- Upright post of a robot pedestal, between a steel floor plate and a steel top plate that carries the arm.
- Datum: centre of the post's foot, on the floor plate; x and y run along the plates' sides.
- The top plate's underside lies 1,110.5 mm up. The plate is 410 mm square, with a 200 mm vent hole in its middle that must stay open.
- Keep 8 mm of that underside free all round the post, inside the plate's edge.
- Four 20 mm ribs stand against the foot on the plates' diagonals. Each needs a flat face square to its diagonal; the ribs are placed to suit the post.
- Load: 20 kN m of bending in any direction, taken as constant over the height. The top may tilt by 0.7 mrad at most.
- Mass at most 140 kg.
- Indoors, painted with the pedestal. 300 a year.

Tilt decides this post, not strength, so the steel belongs far from the axis. Square hollow section in S235 does that with one saw cut at each end, and it offers flat faces for the ribs.

Turned by 45° to the plates, a 300 mm section with 40 mm corner radii reaches 195.6 mm toward the top plate's edge at 205. That leaves 9.4 mm free, where 8 are asked.

With a 12.5 mm wall the second moment of area is 182 × 10⁶ mm⁴. The tilt is 20 × 10⁶ × 1,110.5 / (210,000 × 182 × 10⁶) = 0.58 mrad. A 10 mm wall would tilt 0.71 and miss the limit. A 16 mm wall would weigh about 150 kg; this one weighs 119. Stress at the corners is only some 21 MPa, so plain mild steel is enough.

The part in FreeCAD (millimetres):

```python
"""Column, drawn with its sides along x and y; it stands on the floor plate turned by 45° about z."""

import FreeCAD as App
import Part
from FreeCAD import Vector

PEDESTAL = 1170  # floor to the mounting face
FLOOR_THICK = 25
TOP_THICK = 34.5
COLUMN, COLUMN_CORNER = 300, 40
COLUMN_WALL = 12.5
COLUMN_LENGTH = PEDESTAL - FLOOR_THICK - TOP_THICK


def rounded_bar(side, radius):
    bar = Part.makeBox(side, side, COLUMN_LENGTH, Vector(-side / 2, -side / 2, 0))
    corners = [e for e in bar.Edges if abs(e.BoundBox.ZMax - e.BoundBox.ZMin) > COLUMN_LENGTH / 2]
    return bar.makeFillet(radius, corners)


outside = rounded_bar(COLUMN, COLUMN_CORNER)
inside = rounded_bar(COLUMN - 2 * COLUMN_WALL, COLUMN_CORNER - COLUMN_WALL)
column = outside.cut(inside)

result = column
Part.show(result)
```
